The inner body of a kettle's sprung lid, under a steel skin. x rearward from the jug's axis, y sideways, z above the worktop; mm, lid shut.

- Jug: mouth 80.7 across; ledge at z 224.1; rim's underside at z 222.6, out to radius 43.
- Hinge: 3 mm pin at x 47, z 219.5, under the shoulder, between ears at y ±9.6. The lid must open to 60° or more and stop without a separate part.
- Lid spring: torsion coil round the pin, 6.1 mm across and 9.8 long, between the hinge arms. Its leg reaches forward under the pan to x 33 and lifts with 105 Nmm, lid shut.
- Skin: domed, its edge rolled round this part at radius 44, z 227.6.
- Latch: 10 wide, z 215 to 222.6, nose towards the spout, slides 3. Its 5.5 mm coil spring runs from x 10 to 26 at z 221.6 and pushes with 1 N, 1.6 N at full travel.
- Button: two 3.4 mm pins at x 4, y ±9; flange underside at z 235.1; sinks 3 to a stop.
- Steam should stay in the jug; condensate must drain.
- 200,000 a year.

Polypropylene stands steam, is light to lift and moulds in one piece, with one slide for the latch's window and two for the hinge arms.

The body is a pan about 2 mm thick. Its skirt, 78.4 mm across, leaves about 1.2 mm to the mouth, and its seat stands 0.4 mm over the ledge, so little steam escapes without a gasket. The skin rolls round its outer flange.

The pin lies outside the mouth, so two swan-neck arms 4.4 mm thick dip to z 203 and rise again behind the rim. At 70° their necks lie flat against the rim's underside, which makes the stop. The pin runs in 3.2 mm holes.

Two ribs and a 10.4 mm wide window guide the latch, and a post backs its spring. Two bosses end at z 232.1: they guide the button's pins and stop its flange after 3 mm. Their holes go right through, so no water stands in them, but they open 17 mm above the pan's floor and don't drain it. Water there leaves past the latch, through its window, whose sill is level with the floor. The play is only 0.2 to 0.3 mm a side, so it drains slowly, chiefly as the jug is tipped to pour.

The part in FreeCAD (millimetres):

```python
"""Lid carrier. Pan under the skin, with a seat over the jug's ledge, the latch's track, the button's guides and two swan-neck hinge arms."""

from math import copysign, cos, radians, sin, tan

import FreeCAD as App
import Part
from FreeCAD import Vector

WALL = 2
PLAY = 0.2
DRAFT = 1
BOSS = 6.4
SHELL_R, SHELL_Z, LEAN = 80, 25, 3.2
SIDE = ((SHELL_R, SHELL_Z), 90 + LEAN, ((1855, 4.4), (202, 16.3), (6, 66.1)))
LIP, HEM = ((0.8, 0), (2, 52), (1.5, -52), (0.9, 0)), ((0.75, 180), (2, 0))  # rim turned in to a ledge and hemmed under
SKIN = 0.4
DOME = ((0, 240), 0, ((175, -6.5), (50, -31.5)))
ROLL = (1.3, -133)
PAN_R, PAN_FOOT_R, PAN_Z, SEAT_R, SEAT_GAP = 39.2, 37.2, 213, 41.6, 0.4
STROKE, BUTTON_Z, BUTTON_FLANGE, GUIDE_D, GUIDE_X, GUIDE_Y = 3, 236.6, 1.5, 3.4, 4, 9
LATCH_END = 10
LATCH_W = 10
LATCH_TOP = 222.6
COIL_D = 5.5
COIL_FITTED = 16
HINGE_X = 47
HINGE_Z = 219.5
LID_OPEN = 70
PIN_D = 3
KNUCKLE = 3
ARM_ROOT, ARM_Y, ARM_T, ARM_H = 8, 5, 4.4, 10


def contour(start, heading, steps, off=0):
    """Tangent arcs and straights, moved off to the right of their way, each as its middle, end and centre."""
    way = radians(heading)
    x, y = start[0] + off * sin(way), start[1] - off * cos(way)
    parts = []
    for size, turn in steps:
        if turn:
            radius = copysign(size, turn) + off
            centre = (x - radius * sin(way), y + radius * cos(way))
            middle, end = (
                (centre[0] + radius * sin(a), centre[1] - radius * cos(a))
                for a in (way + radians(turn) / 2, way + radians(turn))
            )
            way += radians(turn)
        else:
            centre = None
            middle, end = ((x + d * cos(way), y + d * sin(way)) for d in (size / 2, size))
        parts.append((middle, end, centre))
        x, y = end
    return parts


def taper(d, at, way, length, draft=DRAFT):
    """A round boss or core pin, d across at its start, that narrows along its way."""
    return Part.makeCone(d / 2, d / 2 - length * tan(radians(draft)), length, at, way)


def drafted_block(at, length, width, height, draft):
    """A block that narrows upward, with the middle of its foot at the given point."""
    x, y, lean = length / 2, width / 2, height * tan(radians(draft))
    block = Part.makeWedge(-x, 0, -y, lean - y, lean - x, x, height, y, y - lean, x - lean)
    block.Placement = App.Placement(at, App.Rotation(Vector(1, 0, 0), 90))
    return block


LEDGE_Z, HEM_Z = (contour(*SIDE[:2], SIDE[2] + rim)[-1][1][1] for rim in (LIP, LIP + HEM))
LID_FLOOR = PAN_Z + WALL
LID_EDGE = contour(*DOME[:2], (*DOME[2], ROLL))[-1][2]
COIL_Z, GUIDE_Z = LATCH_TOP - 1, BUTTON_Z - BUTTON_FLANGE - STROKE
POST_X = LATCH_END + COIL_FITTED


def arm_gap():
    """The room between the hinge arms, which opens downward."""
    top, depth = HINGE_Z + 12, 50
    foot = ARM_Y + depth * tan(radians(0.6))
    corners = [(-ARM_Y, top), (-foot, top - depth), (foot, top - depth), (ARM_Y, top), (-ARM_Y, top)]
    return Part.Face(Part.makePolygon([Vector(-100, y, z) for y, z in corners])).extrude(Vector(200, 0, 0))


def latch_window(reach):
    width = LATCH_W + 2 * PLAY
    return Part.makeBox(
        PAN_R + reach - PAN_FOOT_R + 3,
        width,
        LATCH_TOP + PLAY - LID_FLOOR,
        Vector(-PAN_R - reach, -width / 2, LID_FLOOR),
    )


r, z = LID_EDGE
rim = contour((r, z + ROLL[0]), 0, ((ROLL[0], ROLL[1] + sum(turn for _, turn in DOME[2])), (r - SEAT_R - 0.4, 0)), SKIN)
top, seat = z + ROLL[0] - SKIN, LEDGE_Z + SEAT_GAP
neck = HINGE_X - (HEM_Z - HINGE_Z) / sin(radians(LID_OPEN))  # with the lid open, the necks lie flat under the hem

straights = Part.makePolygon(
    [
        Vector(0, *point)
        for point in (
            rim[0][1],
            rim[1][1],
            (SEAT_R, seat),
            (PAN_R, seat),
            (PAN_FOOT_R, PAN_Z),
            (0, PAN_Z),
            (0, LID_FLOOR),
            (PAN_FOOT_R - 1.7, LID_FLOOR),
            (PAN_R - 1.5, seat + 1.5),
            (SEAT_R - 1.5, top),
            (r, top),
        )
    ]
)
roll = Part.Arc(Vector(0, r, top), Vector(0, *rim[0][0]), Vector(0, *rim[0][1])).toShape()
carrier = Part.Face(Part.Wire([straights, roll])).revolve(Vector(0, 0, 0), Vector(0, 0, 1), 360)
pan_edges = [
    edge for edge in carrier.Edges if isinstance(edge.Curve, Part.Circle) and edge.Curve.Center.z < LID_FLOOR + 0.1
]
carrier = carrier.makeFillet(0.8, pan_edges)

# hinge arms
corners = [
    Vector(x, -ARM_Y, height)
    for x, height in (
        (ARM_ROOT, PAN_Z + 1),
        (ARM_ROOT, PAN_Z - 0.5),
        (PAN_FOOT_R - 2, PAN_Z - ARM_H),
        (HINGE_X - 2.5, PAN_Z - ARM_H),
        (HINGE_X + 3.9, PAN_Z - 1),
        (HINGE_X + 2.5, HINGE_Z - 1),
        (neck, HINGE_Z),
        (neck - (HINGE_Z - PAN_Z) / tan(radians(LID_OPEN)), PAN_Z),
        (PAN_FOOT_R - 2, PAN_Z),
        (PAN_FOOT_R - 2, PAN_Z + 1),
    )
]
outline = Part.makePolygon(corners + corners[:1])
outer = outline.makeOffset2D(-ARM_T * tan(radians(DRAFT)), join=2).Wires[0].translated(Vector(0, -ARM_T, 0))
hinge, outward = Vector(HINGE_X, -ARM_Y, HINGE_Z), Vector(0, -1, 0)
knuckle = taper(2 * KNUCKLE, hinge, outward, ARM_T).rotated(hinge, Vector(0, 1, 0), -90)  # seam down, inside the arm
arm = Part.makeLoft([outline, outer], True).fuse(knuckle).removeSplitter()
arm = arm.cut(taper(PIN_D + PLAY, hinge, outward, ARM_T, -DRAFT)).cut(arm_gap())
carrier = carrier.fuse(arm).fuse(arm.mirror(Vector(0, 0, 0), Vector(0, 1, 0)))

# button guides
down = Vector(0, 0, -1)
for side in (-1, 1):
    guide = Vector(GUIDE_X, side * GUIDE_Y, GUIDE_Z)
    carrier = carrier.fuse(taper(BOSS, guide, down, GUIDE_Z - LID_FLOOR, -0.6)).removeSplitter()
    carrier = carrier.cut(taper(GUIDE_D + 0.3, guide, down, GUIDE_Z - PAN_Z, 0.6))  # through, so that it drains

# latch track
track = [
    drafted_block(Vector(-17, side * (LATCH_W / 2 + PLAY + 0.6), LID_FLOOR), 26, 1.2, 3, DRAFT) for side in (-1, 1)
]

# coil post
post_x, post_y, coil_y = POST_X - 5, (COIL_D + 3.8) / 2, (COIL_D + 0.6) / 2
post_top = COIL_Z + COIL_D / 2 + 1
post_h = post_top - LID_FLOOR
lean = post_h * tan(radians(0.6))
mouth, back = post_x - 1, post_x + 5.07
post = drafted_block(Vector(post_x + 3.3, 0, LID_FLOOR), 6.6, 2 * post_y, post_h, 0.6)

# the coil's slot widens upward, with its back corners rounded from nothing at the floor
lengthwise = Part.Face(
    Part.makePolygon(
        [
            Vector(mouth, -coil_y, LID_FLOOR),
            Vector(back, -coil_y, LID_FLOOR),
            Vector(back + lean, -coil_y, post_top),
            Vector(mouth, -coil_y, post_top),
            Vector(mouth, -coil_y, LID_FLOOR),
        ]
    )
).extrude(Vector(0, 2 * coil_y, 0))
crosswise = Part.Face(
    Part.makePolygon(
        [
            Vector(mouth, -coil_y, LID_FLOOR),
            Vector(mouth, coil_y, LID_FLOOR),
            Vector(mouth, coil_y + lean, post_top),
            Vector(mouth, -coil_y - lean, post_top),
            Vector(mouth, -coil_y, LID_FLOOR),
        ]
    )
).extrude(Vector(back - mouth, 0, 0))
corner = Part.makeCone(0, lean, post_h, Vector(back, coil_y, LID_FLOOR), Vector(0, 0, 1), 90)
slot = lengthwise.multiFuse([crosswise, corner, corner.mirror(Vector(0, 0, 0), Vector(0, 1, 0))]).removeSplitter()
post = post.cut(slot)

result = carrier.multiFuse([*track, post]).removeSplitter().cut(latch_window(1)).removeSplitter()
Part.show(result)
```
